Under the lid of a pool robot, the battery's bay needs a removable cover, which also holds a mineral cartridge in the water.

Datum: mid-width, on the line of the fixing screws, at the ledge's top; x rearward, z up, in mm.

- Ledge: rises 0.048 per mm rearward. Holes for 2.9 mm thread-forming screws at y ±145.6.
- Battery: from x −8.5, y ±102, top at z −3.
- Limits: filter basket at x −12.6, a rim of the lid at x −11 from z 7.8 up, a wall of the lid at x 39, the lid's underside at z 26.
- Cartridge: 23 in diameter, 66 long, plus a knob of 8 to pull it by. It goes in from above at x 9, y −119. There is room down to z −65. Water must pass through it.
- No air may stay trapped when the robot sinks.
- Pool water, 5 to 35 °C.
- 60,000 a year.

Cover and cartridge holder can be one piece, injection moulded in ABS, which suits a shaded, lightly loaded part.

The cover is a shallow tray turned upside down, 2.5 mm thick. Its top is level at z 10.3, and its foot is cut to the ledge's slope, so it sits without a gap. It runs from x −9.5 to 38.5, between the lid's rim and its wall. The screw heads are sunk in two wells.

The chamber hangs down beyond the battery's end, where there is depth. Its bore narrows from 24.6 mm to 23.4 mm, which gives the mould its draft and still clears the cartridge. Six 5 mm holes in its floor let water through. They reach out to 19 mm across, and the cartridge's flat base measures 21 mm, so on a plain floor it would cover them all. Three ribs 2 mm high, between the holes, hold it off them. From its top down to the ribs the chamber is as deep as the cartridge's body, so just the knob stands out. It ends at z −60.2, within the room there is.

Two 4 mm holes in the top let the air out as the robot sinks.

CAD program (build123d, mm):

```python
"""Battery cover. Closes the bay over the battery, and carries the chamber for the mineral cartridge. Built in its place in the robot: the datum of the fixing screws lies at (119, 0, 183.2)."""

import math
from build123d import *

ADD = Mode.ADD
CUT = Mode.SUBTRACT
WALL = 3
DRAFT = 1
PIN_DRAFT = 0.5
CORNER_R = 1.2
SMALL = dict(d=2.9, length=9.5, pilot=2.3, clear=3.2, boss=6.5, head=5.5)


def polar(centre, radius, angle):
    return centre[0] + radius * math.cos(math.radians(angle)), centre[1] + radius * math.sin(math.radians(angle))


SEAM_PLANE = (177.5, 0.048)
BAY_VENT = (135, 60)
BAY_PLAN, BAY_TOP, BAY_SCREW = [(109.5, 157), (128, 154), (148, 139), (156, 110), (157.5, 0)], 193.5, (119, 145.6)
CHAMBER, CARTRIDGE_D, CARTRIDGE_L = (128, -119), 23, 66  # for the mineral insert
CHAMBER_RIB_H = 2  # ribs that hold the cartridge off the holes in the chamber's floor


def both(spots):
    """Each place, and its twin on the other side."""
    return [(x, side * y, *rest) for x, y, *rest in spots for side in (1, -1)]


def height(plane, x):
    return plane[0] + plane[1] * x


def shape(points, r=0):
    area = sum(a[0] * b[1] - a[1] * b[0] for a, b in zip(points, [*points[1:], points[0]]))
    with BuildSketch() as outline:
        Polygon(*(points if area > 0 else points[::-1]), align=None)
        if r:
            fillet(outline.vertices(), r)
    return outline.sketch


def symmetric(half):
    return [*half, *[(x, -y) for x, y in half[::-1] if y]]


def pad(outlines, z0, z1, mode=ADD, draft=DRAFT, on=Plane.XY):
    """Extrudes outlines from z0 to z1; the draft narrows them toward z1."""
    faces = [face for outline in (outlines if isinstance(outlines, list) else [outlines]) for face in outline.faces()]
    faces = [on.offset(z0) * (face if face.normal_at().Z * (z1 - z0) > 0 else -face) for face in faces]
    return extrude(faces, amount=abs(z1 - z0), taper=draft, mode=mode)


def peg(spots, z0, z1, d, mode=ADD, draft=DRAFT, on=Plane.XY):
    """Round bosses or cored holes, d across at z0; the draft narrows them toward z1."""
    far = d / 2 - abs(z1 - z0) * math.tan(math.radians(draft))
    with Locations(*[on.location * Location((x, y, (z0 + z1) / 2), (180 * (z1 < z0), 0, 17)) for x, y in spots]):
        return Cone(d / 2, far, abs(z1 - z0), mode=mode) if draft else Cylinder(d / 2, abs(z1 - z0), mode=mode)


def screw_well(spots, mouth, seat, screw, on=Plane.XY, through=WALL):
    """Hollow bosses that sink a screw's head to seat; the screw leaves through a floor beyond it."""
    way = math.copysign(1, seat - mouth)
    peg(spots, seat + way * through, mouth, screw["head"] + 5.5, draft=-DRAFT, on=on)
    peg(spots, seat, mouth - way, screw["head"] + 1, CUT, -DRAFT, on)
    peg(spots, seat - way, seat + way * (through + 0.01), screw["clear"], CUT, 0, on)


def edges_at(piece, z):
    return piece.edges().filter_by(Plane.XY).filter_by_position(Axis.Z, z - 0.01, z + 0.01)


def sloping(foot, angle):
    """A plane through (x, z) that rises to the rear; its x runs up the slope."""
    a = math.radians(angle)
    return Plane((foot[0], 0, foot[1]), (math.cos(a), 0, math.sin(a)), (-math.sin(a), 0, math.cos(a)))


def plane_of(plane, lift=0):
    return sloping((0, plane[0] + lift), math.degrees(math.atan(plane[1])))


BAY_SEAT = height(SEAM_PLANE, BAY_SCREW[0]) + WALL

outline, floor = shape(symmetric(BAY_PLAN), 4), BAY_TOP - CARTRIDGE_L - CHAMBER_RIB_H
rib = shape(symmetric([(3, 0.7), (12.5, 0.7)]))  # runs out into the chamber's wall
with BuildPart() as cover:
    pad(outline, 180, BAY_TOP)
    pad(offset(outline, -2.5, mode=Mode.PRIVATE), 180, BAY_TOP - 2.5, CUT)
    fillet(edges_at(cover, BAY_TOP - 2.5), CORNER_R)
    screw_well(both([BAY_SCREW]), BAY_TOP - 0.5, BAY_SEAT, SMALL, through=WALL + 1)
    split(bisect_by=plane_of(SEAM_PLANE))
    peg([CHAMBER], BAY_TOP - 1, floor - 2.5, CARTRIDGE_D + 6.2, draft=PIN_DRAFT)
    peg([CHAMBER], BAY_TOP, floor, CARTRIDGE_D + 1.6, CUT, PIN_DRAFT)
    pad([Pos(*CHAMBER) * Rot(0, 0, 120 * k + 30) * rib for k in range(3)], floor - 0.5, floor + CHAMBER_RIB_H)
    peg([polar(CHAMBER, 7, 60 * k) for k in range(6)], floor, floor - 2.5, 5, CUT)
    peg(both([BAY_VENT]), BAY_TOP, BAY_TOP - 2.5, 4, CUT)

result = cover.part
```
